Drives one wheel of a student robot from a planetary gearbox. z = 0 is the inboard face of the gearbox bearing, with the wheel at positive z.

- Bearings: 8 × 16 × 5 mm at z = 0 to 5, which takes outward thrust, and 8 × 22 × 7 mm at z = 42 to 49, which must slide on by hand.
- Planet carrier at z = −6.3 to −1.54: a 24-tooth splined hole, module 0.5, 12 mm across its tooth spaces. The next gear begins at z = −6.7.
- Spacer, 8.2 mm bore, at z = 49 to 52.
- Wheel at z = 52 to 80 and clamping collar to 91.5, both for 1/4 inch square shaft; 8 mm must stay free beyond for users' parts.
- Torque 8.8 N m with the wheel jammed; 130 N knock anywhere from z = 47 to 85.
- Indoors; 4,000 a year.

Torque on the square decides the steel. At 6.3 mm across flats, 8.8 N m gives 8,800 / (0.208 × 6.3³) = 169 MPa of shear. Bar of 42CrMo4, bought hardened and tempered to 30 HRC, carries that without heat treatment after machining. The knock bends the shaft hardest where the square begins, with up to 130 × 34 N mm, or about 140 MPa across the corners.

The square never exceeds 6.35 mm, so standard parts slide on. It ends 10 mm past the collar. The round is 8.006 mm in the gearbox bearing, for a press, and 7.97 mm beyond it, so that the outer bearing slides on.

The spline is ordinary gear teeth turned down to 12.04 mm, a press in the carrier. For 1 mm the teeth keep their full 13 mm, and that step stops the carrier. The bearing's shoulder is 10.4 mm, below the 10.75 mm tooth roots, so the hob leaves it whole. Zinc plating, masked at the seats, keeps off rust.

The model, in CadQuery:

```python
"""Output shaft. From bar that is sold hardened and tempered to 30 HRC.

z = 0 lies 13.5 mm toward the wheel from the inboard face of the gearbox bearing.
"""

import math
import cadquery as cq

LEAD_IN = 0.3
BEARING_688 = (8, 16, 5, 10.6)
SEAT_PRESS = 0.006
HOUSING_LENGTH = 17
SLICE = 12.7
SLICE_Z = (-HOUSING_LENGTH, -HOUSING_LENGTH - SLICE)  # output stage, first stage
OUTPUT_ROOM_DEPTH = 2.5
MODULE = 0.5
PRESSURE_ANGLE = 20
BACKLASH = 0.05
SUN_TEETH = (24, 18)  # output stage 4:1, first stage 5:1
GEAR_PLAY = 0.4
GEAR_DEPTH = 3.2
CARRIER_THICK = (4.76, 3.42)
CARRIER_Z = tuple(z - GEAR_DEPTH + GEAR_PLAY + thick for z, thick in zip(SLICE_Z, CARRIER_THICK))  # their output faces
SPLINE_FIT = (0.04, 0.03)  # on the tips; the first is this shaft's, for its press in the carrier
SHAFT, SHAFT_TIP_Z, SHAFT_CHAMFER = 8, 88, 0.6
SQUARE = 6.3
SHAFT_SEAT, JOURNAL = SHAFT + SEAT_PRESS, SHAFT - 0.03  # the outer bearing slides on and off the journal by hand
SHAFT_SHOULDER, SHAFT_COLLAR_THICK = 10.4, 1
SHAFT_BEARING_Z = OUTPUT_ROOM_DEPTH + SHAFT_COLLAR_THICK - HOUSING_LENGTH
JOURNAL_Z = SHAFT_BEARING_Z + BEARING_688[2]
SHAFT_END_Z = CARRIER_Z[0] - CARRIER_THICK[0]
BLOCK_FACE_Z = 35.5
WHEEL_SPACER_LENGTH = 3
SQUARE_Z = BLOCK_FACE_Z + WHEEL_SPACER_LENGTH - 1  # the square of the shaft begins inside the spacer


def polar(radius, angle):
    return radius * math.cos(math.radians(angle)), radius * math.sin(math.radians(angle))


def gear_points(teeth, root, tip, thickness):
    """One flank of an involute tooth, from its foot to its tip, as (radius, degrees from the tooth's middle)."""
    pitch = MODULE * teeth / 2
    base = pitch * math.cos(math.radians(PRESSURE_ANGLE))

    def involute(r):
        return math.tan(math.acos(base / r)) - math.acos(base / r)

    start = max(base, root)
    return [(r, math.degrees(thickness / 2 / pitch + involute(pitch) - involute(r))) for r in (start, (start + tip) / 2, tip)]


def gear_outline(teeth, root, tip, thickness):
    """Involute teeth with round roots, the first on +x."""
    flank, step = gear_points(teeth, root, tip, thickness), 360 / teeth
    foot, foot_angle = flank[0]
    outline = cq.Workplane("XY").moveTo(*polar(foot, -foot_angle))
    for k in range(teeth):
        middle = k * step
        rising, falling = ([polar(r, middle + hand * a) for r, a in flank] for hand in (-1, 1))
        outline = (
            outline.threePointArc(rising[1], rising[2])
            .threePointArc(polar(tip, middle), falling[2])
            .threePointArc(falling[1], falling[0])
            .threePointArc(polar(root, middle + step / 2), polar(foot, middle + step - foot_angle))
        )
    return outline.close()


def spur_outline(teeth):
    return gear_outline(teeth, MODULE * (teeth / 2 - 1.25), MODULE * (teeth / 2 + 1), MODULE * math.pi / 2 - BACKLASH)


def gear_outside(teeth):
    return MODULE * (teeth + 2)


def spline_outside(stage):
    return MODULE * SUN_TEETH[stage] + SPLINE_FIT[stage]


def shaft_profile():
    """(radius, z) from the tip to the splined end."""
    journal, seat, shoulder = JOURNAL / 2, SHAFT_SEAT / 2, SHAFT_SHOULDER / 2
    collar, spline, stop = gear_outside(SUN_TEETH[0]) / 2, spline_outside(0) / 2, CARRIER_Z[0]
    return [(journal - SHAFT_CHAMFER, SHAFT_TIP_Z), (journal, SHAFT_TIP_Z - SHAFT_CHAMFER), (journal, JOURNAL_Z + LEAD_IN), (seat, JOURNAL_Z),
            (seat, SHAFT_BEARING_Z), (shoulder, SHAFT_BEARING_Z), (shoulder, stop + SHAFT_COLLAR_THICK), (collar, stop + SHAFT_COLLAR_THICK),
            (collar, stop), (spline, stop), (spline, SHAFT_END_Z + LEAD_IN), (spline - LEAD_IN, SHAFT_END_Z)]


blank = (
    cq.Workplane("XZ")
    .polyline([(0, SHAFT_TIP_Z), *shaft_profile(), (0, SHAFT_END_Z)])
    .close()
    .revolve(360, (0, 0), (0, 1))
)
teeth = spur_outline(SUN_TEETH[0]).extrude(2 * SHAFT_TIP_Z, both=True)
around_square = cq.Workplane("XY", origin=(0, 0, SQUARE_Z)).circle(SHAFT).rect(SQUARE, SQUARE).extrude(SHAFT_TIP_Z)

result = blank.intersect(teeth).cut(around_square)
```
